A sprung plate under a bag gripper slides up and down on six upright rods. Each rod needs a guide in the cross member above: 1,200 a year.

The member is 10 mm thick with a reamed 20 mm hole. The rod is ground and chromed, 11.92 mm across, and moves up to 100 mm at every bag. With the plate down there are 230 mm from the member's underside to the plate. A compression spring round the rod, 17 mm inside and 20 mm outside, pushes between guide and plate and closes to 40 mm. At the top of the travel a 15 mm step on the rod runs against the guide from below. At the bottom a soft ring, 21 mm across, lands on it from above. A dragging bag can pull each rod sideways with 50 N at the plate. It is dusty, and nobody will oil it often.

Dust, little oil and a chromed rod call for phosphor bronze, turned from bar, with the 12 mm bore and the press seat cut in one chucking so that they share an axis.

A short guide would jam when the bag drags. The member gives only 10 mm, so I let the bush hang 36 mm below it, which makes 46 mm of guide, nearly four rod diameters. With 50 N at the plate the ends of the bore press with roughly 350 N, some 1.3 MPa. With the plate right up, 94 mm are left below the bush, ample for the closed spring.

The hanging part is 24 mm across. Its upper shoulder seats against the member and takes the spring's push and the blow of the rod's step, so the press fit doesn't have to. Its lower face is wide enough for the 20 mm spring. The seat is 20.05 mm, pressed in, and ends flush with the member's top, where the soft ring lands on it.

The model, in CadQuery:

```python
"""Guide bush."""

import cadquery as cq

PRESS = 0.05
EDGE = 0.5  # the lead-in at each end of a step

GUIDE_D = 12
BUSH_D = 24
BUSH_SEAT_D = 20
BUSH_L = 36
CROSS_T = 10

body = cq.Workplane("XY").circle(BUSH_D / 2).extrude(-BUSH_L).edges("%CIRCLE").chamfer(EDGE)
seat = (
    cq.Workplane("XY")
    .circle((BUSH_SEAT_D + PRESS) / 2)
    .extrude(CROSS_T)
    .faces(">Z")
    .edges()
    .chamfer(EDGE)
)

result = (
    body.union(seat)
    .faces(">Z")
    .workplane(origin=(0, 0, CROSS_T))
    .hole(GUIDE_D)
    .edges("%CIRCLE")
    .edges(cq.selectors.RadiusNthSelector(0))
    .chamfer(EDGE)
)
```
